- Removable right side of a benchtop chiller. It covers the machinery, lets warm air out and frames the switches.
- Datum: bench level under the cabinet's middle; x right, y rear, z up, in mm.
- Front and rear frames: side faces at x 112.1, end faces at y ±207.3.
- Deck: its skirt's inner face is at x 113.8 and hangs to z 511; underside at z 534.8. M4 screws cross at y ±196, z 519.5. The panel must go on with the deck in place.
- Base: underside at z 25, M4 nuts at x 100, y 0 and ±125. Rubber feet, 28 across, at x 83, y ±174.
- Front fascia: face at y −220, edge at x 93.3.
- Switch collar, welded on behind: bore 44 × 138, corners R7, centre y −155, z 424.
- Up to half of 300 m³/h leaves between z 50 and 325. IP20.
- 1,500 a year.

A flat sheet this long would drum and show its edges. I fold 1.2 mm DC01 into a post at each end, 19.5 wide with a lip 11.5 deep. The front post ends 0.5 mm from the fascia.

The top edge stands at z 523.5, 12.5 mm up behind the deck's skirt. Two notches, 5.5 wide and open at the top, let the panel slip up round the deck's screws. A flange then turns under the base and takes three screws from below, cut away round the feet. No fastener shows on the face.

Air leaves through 320 slots of 4 × 30. Their area is 320 × 117 mm² = 0.037 m², so half the flow passes at about 1.1 m/s. A finger cannot enter.

The switch opening matches the collar's bore, so the welded collar continues it without a step. Powder coating follows the welding.

The part in build123d (millimetres):

```python
"""Right panel. Its origin lies in its outer face, level with the flange's underside: x 113.3, y 0, z 23.8 from the brief's datum, with the axes the same way.

The left panel is the same piece without the switch opening, turned half round."""

from functools import cache
from build123d import *

T = 1.2  # panels, frames, deck and tank; inside bend radius one thickness
BEND = 2 * T
CLEAR = {3: 3.4, 4: 4.8, 5: 5.5}
WIDTH = 230
SKIRT_PLAY = 0.5  # for the side panels' paint and the folds' tolerance
BODY_X, BODY_Y = WIDTH / 2 - T - SKIRT_PLAY, 220
FOOT_X = 83
FOOT_Y = 174
FOOT_D = 28
FOOT_H = 25
FRAME_X = BODY_X - T
POST_W, POST_D, POST_FOOT = 19.5, 11.5, 26.5
POST_X = BODY_X - POST_W
SIDE_TOP = 523.5  # behind the skirt
SLOT_W, SLOT_L = 4, 30
SIDE_VENT = (40, 267, 8, 34, 321)  # columns, width between the outer ones' centres, rows, row pitch, top
RECESS_Y = -155
RECESS_Z = 424
RECESS_W = 44
RECESS_H = 138
RECESS_R = 7
SKIRT_SCREW_Y = 196
SKIRT_SCREW_Z = 519.5
SIDE_SCREW_X = 100
SIDE_SCREW_PITCH = 125
UP = (0, 0, 1)
DOWN = (0, 0, -1)
RIGHT = (1, 0, 0)
BACK = (0, 1, 0)
FRONT = (0, -1, 0)
SIDES = (1, -1)


def spot(x, y, z, out):
    """A place on a face, its z axis pointing out of it and its x axis level."""
    return Location(Plane((x, y, z), x_dir=(1, 0, 0) if out[2] else (-out[1], out[0], 0), z_dir=out))


SIDE_AT = Pos(BODY_X, 0, FOOT_H - T)
SIDE_SCREWS = [spot(s * SIDE_SCREW_X, k * SIDE_SCREW_PITCH, FOOT_H - T, DOWN) for s in SIDES for k in (-1, 0, 1)]


def planes(place):
    """The cabinet's plan (x, y), front (x, z) and side (y, z) planes, seen from a piece's own origin."""
    origin = -place.position
    return Plane(origin, RIGHT, UP), Plane(origin, RIGHT, FRONT), Plane(origin, BACK, RIGHT)


def outline(points):
    """A polygon; a third number rounds that corner."""
    with BuildSketch() as shape:
        with BuildLine():
            Polyline(*[p[:2] for p in points], close=True)
        make_face()
        for x, y, radius in (p for p in points if len(p) == 3):
            fillet(shape.vertices().sort_by_distance((x, y))[0], radius)
    return shape.sketch


def prism(sketch, plane, start, end, mode=Mode.ADD):
    """Extrudes a sketch of that plane from start to end along the third axis."""
    axis = Vector(*map(abs, plane.z_dir))
    extrude(Pos(axis * start) * plane.location * sketch, end - start, dir=axis, mode=mode)


def fold(points, plane, start, end, t=T, bend=1):
    """Folded sheet: the points follow one face, and the metal lies to their left. bend: the inside radius, in thicknesses."""
    inside, outside = bend * t, (bend + 1) * t
    points = [Vector(p) for p in points]
    ways = [(b - a).normalized() for a, b in zip(points, points[1:])]
    near, far = [], []
    for p, a, b in zip(points, ways[:1] + ways, ways + ways[-1:]):
        q = p + Vector(-a.Y - b.Y, a.X + b.X) * (t / (1 + a.dot(b)))
        turn = a.cross(b).Z
        near.append((p.X, p.Y, outside if turn > 0 else inside)[:3 if a is not b else 2])
        far.append((q.X, q.Y, inside if turn > 0 else outside)[:3 if a is not b else 2])
    prism(outline(near + far[::-1]), plane, start, end)


def window(x0, x1, y0, y1, radius=None):
    return outline([(x, y, radius) if radius else (x, y) for x, y in ((x0, y0), (x1, y0), (x1, y1), (x0, y1))])


def centred(w, h, radius=None, at=(0, 0)):
    return window(at[0] - w / 2, at[0] + w / 2, at[1] - h / 2, at[1] + h / 2, radius)


def holes(place, spots, d, reach=4):
    """Holes at places of the cabinet, in the piece that stands at place."""
    with Locations(*[place.inverse() * s for s in spots]):
        Cylinder(d / 2, 2 * reach, mode=Mode.SUBTRACT)


def vent(columns, width, rows, pitch, top):
    with BuildSketch() as field:
        with Locations((0, top - ((rows - 1) * pitch + SLOT_L) / 2)):
            with GridLocations(width / (columns - 1), pitch, columns, rows):
                SlotOverall(SLOT_L, SLOT_W, rotation=90)
    return field.sketch


@cache
def make_left_panel():
    plan, front, side = planes(SIDE_AT)
    lip_y = BODY_Y - POST_D
    with BuildPart() as panel:
        fold([(POST_X, -lip_y), (POST_X, -BODY_Y), (BODY_X, -BODY_Y), (BODY_X, BODY_Y), (POST_X, BODY_Y), (POST_X, lip_y)], plan, POST_FOOT, SIDE_TOP)
        fold([(POST_X, FOOT_H - T), (BODY_X, FOOT_H - T), (BODY_X, POST_FOOT)], front, BEND - BODY_Y, BODY_Y - BEND)
        prism(window(POST_X, BODY_X - BEND, -BODY_Y, BODY_Y), plan, FOOT_H - T, FOOT_H)
        for end in SIDES:
            prism(centred(FOOT_D + 3, FOOT_D + 4, 6, (FOOT_X, end * FOOT_Y)), plan, FOOT_H - T, FOOT_H, Mode.SUBTRACT)  # round the feet
            prism(centred(5.5, 16, 2, (end * SKIRT_SCREW_Y, SKIRT_SCREW_Z + 5)), side, FRAME_X, BODY_X, Mode.SUBTRACT)  # slips up round the deck's screws
        prism(vent(*SIDE_VENT), side, FRAME_X, BODY_X, Mode.SUBTRACT)
        holes(SIDE_AT, SIDE_SCREWS[:3], CLEAR[4])
    return panel.part


with BuildPart() as panel:
    add(make_left_panel())
    prism(centred(RECESS_W, RECESS_H, RECESS_R, (RECESS_Y, RECESS_Z)), planes(SIDE_AT)[2], FRAME_X, BODY_X, Mode.SUBTRACT)

result = panel.part
```
